A solar tracker steers by the shadow of two crossed vanes on four light sensors. This is the vane that runs across the slope. Datum: the carrier's top face, at the crossing.

- The other vane is 3 mm thick, 24 mm long and 22 mm high, with a slot 11 mm deep from its top edge at the crossing. It has no tabs and must be held down.
- The carrier is 3 mm thick, with slots 3.25 mm square, 13.5 mm either side of the crossing.
- Behind it, after a 1 mm gap, lies the sensor board, 1.6 mm thick, with 4.5 mm round holes in line with the slots. This part must locate the board.
- The sensors' faces are 8 mm up. Their near edges are 2.7 mm from this vane's mid-plane.
- Shadow must reach a sensor before the light is 6° off.
- 3,000 a year; indoors.

Height comes from the shadow. In 3 mm plywood the vane's face is 1.2 mm from the nearest sensor edge. At 22 mm high it stands 14 mm above the sensors, so shadow arrives at atan(1.2 / 14) = 5°, inside the 6° asked.

A slot 3.25 mm wide and 11 mm deep, open at the bottom, drops over the other vane. Once this one is glued, it traps its partner against the carrier.

Two tabs, 3 mm wide and 6 mm long, do two jobs. They pass the carrier, the gap and the board, 5.6 mm in all, and so tie the sensors to the shade. The tab's square section measures 4.24 mm across its corners, which centres it in a 4.5 mm round hole. A length of 36 mm leaves 3 mm of shoulder outside each tab. The part is laser-cut, and its top corners are rounded to 3 mm.

The part in CadQuery (millimetres):

```python
"""Wide vane, drawn flat: the carrier's top face is at y = 0, the vane rises to +y, and the crossing is at x = 0, z = PLY / 2."""

import cadquery as cq

PLY = 3
PLAY = 0.25  # of a tab in its slot: takes a sheet 8 % over size, and the glue
LEAD_IN = 0.4  # chamfer on the corners of a tab
VANE_H = 22
VANE_R = 3
WIDE_VANE_L = 36
VANE_TAB = 3
VANE_TAB_L = 2 * PLY  # through the carrier and on through the sensor board
VANE_TAB_PITCH = 27
ON_EDGE = (True, False, False)


def tab(width, length=PLY):
    """A tab that points to +y."""
    return (
        cq.Workplane("XY")
        .box(width, length, PLY, centered=ON_EDGE)
        .edges("|Z and >Y")
        .chamfer(LEAD_IN)
    )


def vane_blank(length):
    return (
        cq.Workplane("XY")
        .box(length, VANE_H, PLY, centered=ON_EDGE)
        .edges("|Z and >Y")
        .fillet(VANE_R)
    )


slot = cq.Workplane("XY").box(PLY + PLAY, VANE_H / 2, PLY, centered=ON_EDGE)
vane_tab = tab(VANE_TAB, VANE_TAB_L).rotate((0, 0, 0), (0, 0, 1), 180)

result = (
    vane_blank(WIDE_VANE_L)
    .cut(slot)  # laps over the narrow vane and holds it down
    .union(vane_tab.translate((-VANE_TAB_PITCH / 2, 0, 0)))
    .union(vane_tab.translate((VANE_TAB_PITCH / 2, 0, 0)))
)
```
